The front wheels of a 435 kg delivery vehicle run free on fixed spindles. We need the rotating piece between bearings, wheel and brake disc, 200 a year.

All positions are along the axle from the tyre's middle, outboard positive:

- Two 6005 bearings (25 x 47 x 12) at -42 to -30 and -2 to 10.
- The rim seats at +2, on a 58.2 mm centre hole, with four M10 x 20 bolts on a 100 mm circle; its disc is 4 mm thick.
- The brake disc seats against a face at -26 from inboard, on a 62.3 mm centre hole, with six M5 screws on a 76 mm circle.
- The caliper stands still from -52 to -16, at 55 mm from the axle and beyond.
- Loads: 4 kN upward on a bump, 162 N·m of braking.
- Wet roads and salt.

Every seat is round about one axis, so I turn the hub from 6061-T6 bar, from both ends, and tap the screw holes in a jig. Anodising protects it.

The caliper limits the wheel flange. The flange is 128 mm across and ends at -14, 2 mm clear of the caliper. From the rim's face that leaves 16 mm, exactly what an M10 x 20 bolt reaches through the 4 mm rim: 1.6 diameters of thread, which suits aluminium. Behind it the body drops to 88 mm, 11 mm inside the caliper, and carries the disc on a 62 mm spigot.

The bearings press into 46.98 mm bores against shoulders 28 mm apart; the bore between is 42 mm. The tyre's middle lies 4 mm from the outer bearing's centre and 36 from the inner one's, so on a bump the outer takes 3.6 kN and the inner 0.4.

The model, in FreeCAD:

```python
"""Hub."""

import math
import FreeCAD as App
import Part
from FreeCAD import Vector

BOLT_CIRCLE, HUB_FACE = 100, 2  # four M10 on a circle of 100


def bore(start, end, d, centres):
    """Feature: holes along z."""
    direction = Vector(0, 0, math.copysign(1, end - start))
    return [Part.makeCylinder(d / 2, abs(end - start), Vector(x, y, start), direction) for x, y in centres]


def turned(profile):
    """Feature: a profile (radius, z) revolved about z."""
    points = [Vector(r, 0, z) for r, z in profile]
    face = Part.Face(Part.makePolygon(points + points[:1]))
    return face.revolve(Vector(0, 0, 0), Vector(0, 0, 1), 360)


PITCH = {5: 0.8, 10: 1.5}


def drilled(holes):
    """Feature: holes of the kinds "tap" and "blind tap", whose core runs three pitches on."""
    tools = []
    for start, end, d, centres, kind in holes:
        tools += bore(start, end, d, centres)
        if kind == "blind tap":
            tools += bore(start, end + math.copysign(3 * PITCH[d], end - start), d - PITCH[d], centres)
    return tools


def polar(radius, angle):
    return radius * math.cos(math.radians(angle)), radius * math.sin(math.radians(angle))


def circle_of(d, count, start=0):
    return [polar(d / 2, start + 360 * k / count) for k in range(count)]


WHEEL_BOLTS, HUB_PILOT = circle_of(BOLT_CIRCLE, 4, 45), 58
HUB_Z, HUB_BEARING = (-42, 10), (25, 47, 12)  # 6005
DISC_SEAT = -26
DISC_PILOT = 62
DISC_SCREWS = circle_of(76, 6)
HUB_HOLES = [(HUB_FACE, HUB_FACE - 16, 10, WHEEL_BOLTS, "tap"), (DISC_SEAT, DISC_SEAT + 14, 5, DISC_SCREWS, "blind tap")]
HUB_OUTSIDE = [(DISC_PILOT / 2 - 1, HUB_Z[0]), (DISC_PILOT / 2, HUB_Z[0] + 1), (DISC_PILOT / 2, DISC_SEAT), (44, DISC_SEAT), (44, HUB_FACE - 16), (63, HUB_FACE - 16), (64, HUB_FACE - 15),
               (64, HUB_FACE - 1), (63, HUB_FACE), (HUB_PILOT / 2, HUB_FACE), (HUB_PILOT / 2, HUB_Z[1] - 1), (HUB_PILOT / 2 - 1, HUB_Z[1])]
HUB_SEAT, HUB_STEPS = HUB_BEARING[1] / 2 - 0.01, (HUB_Z[0] + HUB_BEARING[2], HUB_Z[1] - HUB_BEARING[2])
HUB_INSIDE = [(HUB_SEAT + 0.6, HUB_Z[0]), (HUB_SEAT, HUB_Z[0] + 1), (HUB_SEAT, HUB_STEPS[0]), (21, HUB_STEPS[0]), (21, HUB_STEPS[1]), (HUB_SEAT, HUB_STEPS[1]), (HUB_SEAT, HUB_Z[1] - 1), (HUB_SEAT + 0.6, HUB_Z[1])]

hub = turned(HUB_OUTSIDE + HUB_INSIDE[::-1])
hub = hub.cut(drilled(HUB_HOLES))

result = hub.removeSplitter()
Part.show(result)
```
